The front half of an actuator's body encloses motor and drive and must shed their heat without a fan. From the motor's axis (x), the body's underside (y) and the joint with the rear half (z outward), the 68 mm motor stands at y 25 to 105 behind 1 mm pads; a 77 × 3 mm flange plate closes the bottom, with M4 at x ±33.8, z 27.5, and its lantern and posts, within x ±21.9 and z 30.6, rise inside to the motor; round their feet, a land and screw heads reach x ±29.5, up to y 10. Rear M4 screws arrive at (±29.7, 18.6), (±32.4, 113.5), (−131, 11), (−131, 129). The power module, 38 × 24, seats at z 24.5 with M3 at (−95.5, 94), (−60.5, 94). A board at z 17.5 needs M3 at (−116, 11), (−52, 11), (−109, 76.5), (−52, 76.5), (−109, 129), (−52, 129); M4 earths sit at (−127, 28.5), (−17.5, 123). M12 glands enter at x −143, y 22 and 47.5, z 16.5; a switch is reached underneath at x −82, z 10. 10,000 a year.

Fins, posts and a mains enclosure in one piece, 10,000 times a year, make this a die casting in A380. Walls are mostly 3 mm.

Over the motor the inside is a 35 mm radius, which squeezes the pads to 1 mm. Sixteen fins at 5.4 mm pitch stand outside, all but the outermost two 1.6 mm thick at the tip, with 1.2° of draft. They run upright, so warm air rises between them, though not freely everywhere: ridges close both ends of the three middle gaps and about four fifths of the next one on each side, and the lower screw bosses block two more on each side. In these nine of the fifteen gaps, air must come and go mostly at the open front.

The power module gets a milled seat at z 24.5 with solid metal behind it. Its M3 drill points end at z 31.5, beyond the local outer face at 30.5, so two blind bosses cover them. Small studs, 0.9 to 2.2 mm high, cover most of that panel.

Posts cast inside carry the boards, earth screws and rear screws. The posts for the earths and the two lower board screws are machined bare, since paint would insulate them. A lip 1.5 mm thick and 2 mm high enters the rear half and aligns the joint.

The model, in build123d:

```python
"""Front shell: x and z as in the brief, y from the floor, 143 mm below the body's underside."""

from functools import cache
from math import cos, hypot, radians, sin, tan
from build123d import *

TAP_DRILL = {3: 2.5, 4: 3.3, 5: 4.2, 6: 5, 12: 10.5}
CLEAR = {3: 3.4, 4: 4.5, 5: 5.5, 6: 6.6}
POINT = tan(radians(31))  # height of a 118 degree drill point over its radius
Z_FLANGE = 143
Z_TOP = 283
PLATE_W = 77
PLATE_T = 3
X_LEFT, X_RIGHT, X_GROOVE, WALL, DRAFT = -144.5, 43.5, -44.5, 3, 1.5
BELT_H, BELT_T, SEAM, BAY_H, BAY_CEILING, GROOVE_H = 7.4, 0.5, 0.5, 33, 29, 29  # the belt stops short of the joint and leaves a groove along it
FIN_H, LOW_FIN_H, FIN_PITCH, FIN_TIP, FIN_DRAFT, FINS = 41, 39.6, 5.4, 1.6, 1.2, 16
BARREL_R, BARREL_ARC, VALLEY, RIDGE_W, RAMP = 38, 38, 25, 20, 24
LOWER_DECK, UPPER_DECK = (34, 168.5, 169, 17, -1), (30, 250, 247, 24, 1)  # height, its edge, the ridge's edge, the ridge's foot, side
PANEL_X, PANEL_Y, PANEL_W, PANEL_H, TAB_W, TAB_H, PANEL_DEPTH = -93.8, 212.3, 77, 95, 30, 115, 1.2
FIELD_X, FIELD_Y, FIELD_DEPTH = (-100, -55.6), (221, 259), 2.5
STUD_D, STUD_TOP, STUD_PITCH, STUD_ROW, STUD_ROWS, STUD_FIRST = 2.1, 32.7, 3.93, 3.39, 33, 266.2
BADGE_ROWS, BADGE_W = (21, 22, 23), 48  # the plain field among the studs
CLAMPS = [(-29.7, 161.6), (29.7, 161.6), (-32.4, 256.5), (32.4, 256.5)]
CLAMP_BOSS, CLAMP_THREAD, CLAMP_MOUTH, POST_D = (10, 8.8), 11, 5.4, 7.6
CORNERS, CORNER_TAP, CORNER_DRILL = [(-131, 154), (-131, 272)], 13.2, 14.5
CLAMP_WELL, CORNER_WELL, WELL_BOSS, CLAMP_SEAT, CORNER_SEAT = 7.6, 8.6, 12.6, 35, 28
BASE_X, BASE_Z, BASE_TAP, BASE_DRILL = 33.8, 27.5, 8.2, 9.4
PORT_W, PORT_H, NOTCH_W, LIP_T, LIP_H = 61, LOWER_DECK[0] - WALL, PLATE_W + 0.6, 1.5, 2
GLANDS = (165, 190.5)
GLAND_Z = 16.5
GLAND_X = -143.2
GLAND_SEAT = 19
GLAND_PAD = (153, 203)
GLAND_WALL = -138.2
MODULE, MODULE_SCREWS, MODULE_BOSS = (-78, 237), 35, 6
MODULE_W = 38
MODULE_L = 24
MODULE_SEAT = 24.5
SEAT_L = 18
MODULE_HOLES = [(MODULE[0] + s * MODULE_SCREWS / 2, MODULE[1]) for s in (-1, 1)]
MODULE_TAP, MODULE_DRILL, BOARD_TAP, BOARD_DRILL, EARTH_TAP, EARTH_DRILL = 5.2, 6.2, 6, 7, 8.4, 9.6
BRAKE = (-92, 255)
BRAKE_W = 60
BRAKE_L = 30
BRAKE_SCREWS = 52
BRAKE_SEAT = 25
BRAKE_HOLES = [(BRAKE[0] + s * BRAKE_SCREWS / 2, BRAKE[1]) for s in (-1, 1)]
SELECTOR, WINDOW_W, WINDOW_H = (-82, 153.5), 14, 7
BOARD_T = 1.6
BOARD_Z = 17.5
BOARD_SCREWS = [(-116, 154), (-52, 154)]  # on bare posts, which earth the mains filter
BOARD_POSTS = [(-109, 219.5), (-52, 219.5), (-109, 272), (-52, 272)]
EARTHS = [(-127, 171.5), (-17.5, 266)]  # for the mains lead's green core, and for the motor's
UP = (Align.CENTER, Align.CENTER, Align.MIN)
DOWN = (Align.CENTER, Align.CENTER, Align.MAX)


def draw(points, plane=Plane.XZ):
    """A closed outline; a third number is the radius of an arc that ends at that point, positive anticlockwise."""
    with BuildSketch(plane) as sketch:
        with BuildLine():
            for a, b in zip(points, points[1:] + points[:1]):
                RadiusArc(a[:2], b[:2], -b[2]) if len(b) > 2 else Line(a[:2], b[:2])
        make_face()
    return sketch.sketch


def block(x, y, z, corner, draft=DRAFT, edge=0):
    """A drafted block over the ranges x and y, from its root z[0] to its tip z[1]."""
    with BuildPart() as part:
        with BuildSketch():
            RectangleRounded(x[1] - x[0], y[1] - y[0], corner)
        extrude(amount=abs(z[1] - z[0]), taper=draft)
        if edge:
            fillet(part.faces().sort_by(Axis.Z)[-1].edges(), edge)
    return part.part.moved(Location((sum(x) / 2, sum(y) / 2, z[0]), (0 if z[1] > z[0] else 180, 0, 0)))


def peg(at, d, z, draft=1):
    """A drafted round boss or core from its root z[0] to its tip z[1], d across at the tip."""
    length = abs(z[1] - z[0])
    return Solid.make_cone(d / 2 + length * tan(radians(draft)), d / 2, length, Plane((*at, z[0]), z_dir=(0, 0, z[1] - z[0])))


def drilled(at, along, d, depth, thread=0, thread_depth=0):
    """What a drill, and a tap after it, take out."""
    start = [(thread / 2, 1), (thread / 2, -thread_depth), (d / 2, -thread_depth)] if thread else [(d / 2, 1)]
    with BuildPart() as part:
        revolve(draw([(0, 1), *start, (d / 2, -depth), (0, -depth - POINT * d / 2)]), Axis.Z)
    return part.part.moved(Plane(at, z_dir=-Vector(along)).location)


def tapped(at, along, size, thread_depth, depth):
    return drilled(at, along, TAP_DRILL[size], depth, size, thread_depth)


def around(centre, width):
    return centre - width / 2, centre + width / 2


SIDES_Y = (Z_FLANGE + BELT_T, Z_TOP - BELT_T)
ROOM_X, ROOM_Y = (X_LEFT + BELT_T + WALL, X_RIGHT - BELT_T - WALL), (SIDES_Y[0] + WALL, SIDES_Y[1] - WALL)
NOTCH_Y, STUD_SPAN = Z_FLANGE + PLATE_T, (BAY_H - FIELD_DEPTH - 0.1, STUD_TOP)
BARE_POSTS = [(at, POST_D) for at in EARTHS] + [(at, 6.4) for at in BOARD_SCREWS]


def motor_wall(inset):
    """All that lies under the fins' roots, less inset: the barrel round the motor, and a deck with a ridge above and below it."""
    r, arc, low, far = BARREL_R - inset, radians(BARREL_ARC), VALLEY - inset, 60
    x, z = r * sin(arc), r * cos(arc)
    foot, ramp = x + (z - low) / tan(arc), tan(radians(RAMP))
    with BuildPart() as wall:
        extrude(draw([(-far, -1), (far, -1), (far, low), (foot, low), (x, z), (-x, z, r), (-foot, low), (-far, low)]), -Z_TOP - far)
        for deck, deck_edge, ridge_edge, skirt, side in (LOWER_DECK, UPPER_DECK):
            slope = lambda edge, top: [(edge + side * inset * 0.65, top - inset), (edge + side * far, top - inset), (edge + side * far, 0), (edge + side * (inset * 0.65 - (top - inset) * ramp), 0)]
            extrude(draw(slope(deck_edge, deck), Plane.YZ), far, both=True)
            flank = [(skirt + 1 - inset * 0.35, 0), (skirt - inset * 0.35, deck - inset), (RIDGE_W / 2 - inset * 0.35, FIN_H - inset)]
            with BuildPart(mode=Mode.PRIVATE) as ridge:
                extrude(draw(flank + [(-u, v) for u, v in flank[::-1]]), -Z_TOP - far)
                extrude(draw(slope(ridge_edge, FIN_H), Plane.YZ), far, both=True, mode=Mode.INTERSECT)
            add(ridge.part)
    return wall.part


def fin(x, top, y, outer=0):
    root = FIN_TIP / 2 + (top - 10) * tan(radians(FIN_DRAFT))
    section = [(x - root + min(outer, 0), 10), (x + root + max(outer, 0), 10), (x + FIN_TIP / 2 + max(outer, 0), top), (x - FIN_TIP / 2 + min(outer, 0), top)]
    with BuildPart() as part:
        extrude(draw(section, Plane.XZ.offset(-y[0])), y[0] - y[1])
    return part.part


def studs():
    """The staggered cooling studs of the front panel."""
    places = []
    for row in range(STUD_ROWS):
        y = STUD_FIRST - row * STUD_ROW
        count = (19 if abs(y - PANEL_Y) < PANEL_H / 2 - STUD_D else 7) - row % 2
        places += [(PANEL_X + (k - (count - 1) / 2) * STUD_PITCH, y) for k in range(count) if row not in BADGE_ROWS or abs(k - (count - 1) / 2) * STUD_PITCH > BADGE_W / 2]
    return [peg(p, STUD_D, STUD_SPAN, 8) for p in places if all(hypot(p[0] - x, p[1] - y) > MODULE_BOSS / 2 + STUD_D for x, y in MODULE_HOLES)]


@cache
def shell_skin(front):
    """The outside of a shell as the die's cavity forms it."""
    side = X_RIGHT - BELT_T
    with BuildPart() as skin:
        add(motor_wall(0))
        for k in range(FINS):
            x = (k - (FINS - 1) / 2) * FIN_PITCH
            add(fin(x, LOW_FIN_H, (LOWER_DECK[2] - 1, UPPER_DECK[2] + 1)) if abs(x) < RIDGE_W / 2 else fin(x, FIN_H, (Z_FLANGE, Z_TOP), {0: -5, FINS - 1: 5}.get(k, 0)))
        add([peg(at, CLAMP_BOSS[k // 2], (UPPER_DECK[0] - 1, FIN_H if front else CLAMP_SEAT), 1.5) for k, at in enumerate(CLAMPS)])
        add(block((-side, side), SIDES_Y, (0, FIN_H), 3, edge=1.5), mode=Mode.INTERSECT)
        add(block((X_LEFT + BELT_T, X_GROOVE), SIDES_Y, (0, BAY_H), 4, edge=2.5))  # electronics bay
        with BuildSketch(Plane.YZ.offset(X_GROOVE - 5)):
            with Locations((sum(SIDES_Y) / 2, 0)):
                Trapezoid(SIDES_Y[1] - SIDES_Y[0], GROOVE_H, 90 - DRAFT, align=(Align.CENTER, Align.MIN))
        extrude(amount=9.6)  # floor of the groove between bay and fins
        add(block((X_LEFT, X_RIGHT), (Z_FLANGE, Z_TOP), (SEAM, BELT_H), 3.5))
        add(block(around(PANEL_X, PANEL_W), around(PANEL_Y, PANEL_H), (BAY_H, BAY_H - PANEL_DEPTH), 2, 15), mode=Mode.SUBTRACT)
        add(block(around(PANEL_X, TAB_W), around(PANEL_Y, TAB_H), (BAY_H, BAY_H - PANEL_DEPTH), 2.5, 15), mode=Mode.SUBTRACT)
        if front:
            add(block((X_LEFT + 0.25, X_LEFT + 3), GLAND_PAD, (BELT_H - 1, BAY_H - 4), 1, 1))
            add(block(FIELD_X, FIELD_Y, (BAY_H - PANEL_DEPTH, BAY_H - FIELD_DEPTH), 1.5, 15), mode=Mode.SUBTRACT)
            add([peg(at, MODULE_BOSS, STUD_SPAN, 8) for at in MODULE_HOLES])
        else:  # the rear half, not made here: wells for the screw heads, and blind bosses behind its brake resistor
            add([peg(at, CLAMP_WELL, (FIN_H + 1, CLAMP_SEAT), 3) for at in CLAMPS] + [peg(at, CORNER_WELL, (BAY_H + 1, CORNER_SEAT), 3) for at in CORNERS], mode=Mode.SUBTRACT)
            add([peg(at, MODULE_BOSS, (BAY_H - 2, BAY_H), 8) for at in BRAKE_HOLES])
        add(block(around(0, NOTCH_W - 0.6), (NOTCH_Y - 10, NOTCH_Y - 0.3), (FIN_H + 1, -1), 1.5, 1), mode=Mode.SUBTRACT)  # the flange's notch, with stock
    return skin.part


def shell_rim(grow):
    """The outline of the front shell's lip, and grown, of the rear shell's rebate."""
    with BuildSketch() as rim:
        with Locations((sum(ROOM_X) / 2, sum(ROOM_Y) / 2)):
            RectangleRounded(ROOM_X[1] - ROOM_X[0] + 2 * (LIP_T + grow), ROOM_Y[1] - ROOM_Y[0] + 2 * (LIP_T + grow), 2 + LIP_T + grow)
            RectangleRounded(ROOM_X[1] - ROOM_X[0] - 10 * grow, ROOM_Y[1] - ROOM_Y[0] - 10 * grow, 2, mode=Mode.SUBTRACT)
        with Locations((0, Z_FLANGE)):
            Rectangle(-2 * X_GROOVE - 4 * grow + 2, 20 - 4 * grow, mode=Mode.SUBTRACT)
    return rim.sketch


@cache
def shell_room(front):
    side, floor = ROOM_X[1], NOTCH_Y + 3
    with BuildPart() as room:
        add(motor_wall(WALL))
        add(block((-side, side), (floor, ROOM_Y[1]), (0, FIN_H), 2), mode=Mode.INTERSECT)
        add(block((ROOM_X[0], X_GROOVE - WALL), ROOM_Y, (0, BAY_CEILING), 2, edge=1))
        add(block((X_GROOVE - 15, X_GROOVE + 1.5), ROOM_Y, (0, GROOVE_H - WALL), 1.5))
        add(block((X_GROOVE - 5, X_GROOVE + 10), (floor, ROOM_Y[1]), (0, VALLEY - WALL), 1))  # cable way from bay to motor
        add(block(around(0, PORT_W), (Z_FLANGE - 3, floor + 3), (0, PORT_H), 1.5))  # port for the flange's lantern
        for x, y in CLAMPS:
            add(peg((x, y), POST_D, (FIN_H, 0)), mode=Mode.SUBTRACT)
        for x, y in CORNERS:
            add(peg((x, y), POST_D, (BAY_H, 0)), mode=Mode.SUBTRACT)
            add(block(around(x, 3.4), sorted((y, y + (10 if y > PANEL_Y else -10))), (BAY_H, LIP_H + 1), 0.7, 1), mode=Mode.SUBTRACT)
        for x in (-BASE_X, BASE_X):
            add(block(around(x, POST_D + 0.4), (NOTCH_Y, CLAMPS[0][1]), (LOWER_DECK[0], BASE_Z - POST_D / 2), 3.5, 1.5, 2.5), mode=Mode.SUBTRACT)
        if front:
            add(block((X_LEFT, GLAND_WALL + 0.8), (GLANDS[0] - 8, GLANDS[1] + 8), (BAY_H, LIP_H + 1), 2), mode=Mode.SUBTRACT)
            add(block((FIELD_X[0] - 2.5, FIELD_X[1] + 2.5), (FIELD_Y[0] - 2.5, FIELD_Y[1] + 2.5), (BAY_CEILING, BAY_H - FIELD_DEPTH - WALL), 3, 15), mode=Mode.SUBTRACT)
            add(block(around(MODULE[0], MODULE_W + 5), around(MODULE[1], SEAT_L + 0.8), (BAY_CEILING, MODULE_SEAT - 0.5), 3, 5), mode=Mode.SUBTRACT)
            add([peg(at, 6.4, (BAY_H, BOARD_Z), 1.5) for at in BOARD_POSTS] + [peg(at, d, (FIN_H, BOARD_Z - 0.5), 1.5) for at, d in BARE_POSTS], mode=Mode.SUBTRACT)
        else:
            add([peg(at, WELL_BOSS, (BAY_H, CORNER_SEAT - WALL), 3) for at in CORNERS], mode=Mode.SUBTRACT)
            add(block(around(BRAKE[0], BRAKE_W + 3), around(BRAKE[1], BRAKE_L + 2), (BAY_CEILING, BRAKE_SEAT - 0.5), 2, 5), mode=Mode.SUBTRACT)
            extrude(shell_rim(0.25), LIP_H + 0.3, taper=DRAFT)
    return room.part


def shell_seat():
    """What is milled and tapped for the motor flange."""
    notch = Solid.make_box(NOTCH_W, 10, FIN_H + 10, Plane((-NOTCH_W / 2, NOTCH_Y - 10, -5)))
    return [notch, *(tapped((x, NOTCH_Y, BASE_Z), (0, 1, 0), 4, BASE_TAP, BASE_DRILL) for x in (-BASE_X, BASE_X))]


WINDOW_Z = BOARD_Z - BOARD_T - 6

with BuildPart() as shell:
    add(shell_skin(True))
    add(shell_room(True), mode=Mode.SUBTRACT)
    extrude(shell_rim(0), -LIP_H)
    add(shell_seat(), mode=Mode.SUBTRACT)
    with Locations((*MODULE, MODULE_SEAT)):  # milled seats of the power module, the earth lugs and the board's earthed holes
        Box(MODULE_W + 6, MODULE_L, 1, align=DOWN, mode=Mode.SUBTRACT)
    with Locations(*[(*at, BOARD_Z) for at, _ in BARE_POSTS]):
        Cylinder(POST_D / 2 + 1, 1, align=DOWN, mode=Mode.SUBTRACT)
    inward = (0, 0, 1)
    holes = [tapped((*at, MODULE_SEAT), inward, 3, MODULE_TAP, MODULE_DRILL) for at in MODULE_HOLES]
    holes += [tapped((*at, BOARD_Z), inward, 3, BOARD_TAP, BOARD_DRILL) for at in BOARD_SCREWS + BOARD_POSTS]
    holes += [tapped((*at, 0), inward, 4, CORNER_TAP, CORNER_DRILL) for at in CORNERS] + [tapped((*at, BOARD_Z), inward, 4, EARTH_TAP, EARTH_DRILL) for at in EARTHS]
    add(holes + [drilled((*at, 0), inward, CLEAR[4], FIN_H - CLAMP_THREAD) for at in CLAMPS], mode=Mode.SUBTRACT)
    with Locations(*[(*at, FIN_H) for at in CLAMPS]):
        CounterSinkHole(2, CLAMP_MOUTH / 2, CLAMP_THREAD + 1, 90)
    with Locations(*[Location((GLAND_X, y, GLAND_Z), (0, -90, 0)) for y in GLANDS]):  # M12 x 1.5 cable glands
        Cylinder(GLAND_SEAT / 2, 2, align=UP, mode=Mode.SUBTRACT)
        Cylinder(6, GLAND_WALL - GLAND_X + 1, align=DOWN, mode=Mode.SUBTRACT)
    with BuildSketch(Plane.XZ.offset(-Z_FLANGE + 1)):  # window for the voltage selector, underneath
        with Locations((SELECTOR[0], WINDOW_Z)):
            SlotOverall(WINDOW_W, WINDOW_H)
    extrude(amount=-6, mode=Mode.SUBTRACT)
    add(studs(), clean=False)

result = shell.part
```
